- Carries the operator's console of a cutting gantry above one of its trucks.
- Datum: the truck's flat deck.
- It stands between two 130 mm square flanges, 8 mm thick, and is welded to both. The lower one lies on the deck; the upper one has its top face at height 485.
- Each flange has a 60 mm hole in the middle and four M8 screws on a 100 mm square, tightened from the column's side.
- The upper flange is turned 30 degrees against the lower one, so that the console faces the operator.
- Two cables, 10 and 5 mm thick, go up through the middle.
- Load: a console of about 20 kg, and an operator leaning on the desk with 300 N at height 635.
- 40 a year.

Between the flanges there are 485 − 16 = 469 mm to bridge, with a way for cables inside. A round tube gives both, and it looks the same whichever way the upper flange is turned. A square one would sit askew to one of them.

I take 80 × 4 mm tube in S235. Its 72 mm bore goes round the flanges' 60 mm holes, so the cables pass without meeting an edge of the tube. Outside, it leaves 24 mm to the heads of the corner screws, enough for a key.

The operator's 300 N acts 627 mm above the lower weld and gives 188 N m. On a section modulus of 17,300 mm³ that is 11 MPa, and the column bends by less than 0.2 mm.

The tube is sawn square at both ends. It needs no other work before welding.

The part in build123d (millimetres):

```python
"""Console column. Heights are measured from the floor; the truck's deck lies at NOSE_Z."""

from build123d import *

NOSE_Z = 385
COLUMN_D = 80
COLUMN_WALL = 4
COLUMN_FLANGE = (130, 130, 8)
CONSOLE_Z = 870


def profile(plane, corners):
    """A sketch through the corners; a third number is the radius of that corner."""
    with BuildSketch() as sketch:
        area = sum(a[0] * b[1] - a[1] * b[0] for a, b in zip(corners, corners[1:] + corners[:1]))
        Polygon(*[c[:2] for c in (corners if area > 0 else corners[::-1])], align=None)
        for u, v, radius in (c for c in corners if len(c) > 2 and c[2]):
            fillet(sketch.vertices().sort_by_distance((u, v, 0))[0], radius)
    return plane * sketch.sketch


def window(u, v, radius=0):
    return [(u[0], v[0], radius), (u[1], v[0], radius), (u[1], v[1], radius), (u[0], v[1], radius)]


def turned(corners, place=Location(), mode=Mode.ADD):
    """Revolves (radius, height) corners about the z axis of the place."""
    revolve(place * profile(Plane.XZ, corners), Axis.Z.located(place), mode=mode)


with BuildPart() as column:
    turned(window((COLUMN_D / 2 - COLUMN_WALL, COLUMN_D / 2), (NOSE_Z + COLUMN_FLANGE[2], CONSOLE_Z - COLUMN_FLANGE[2])))

result = column.part
```
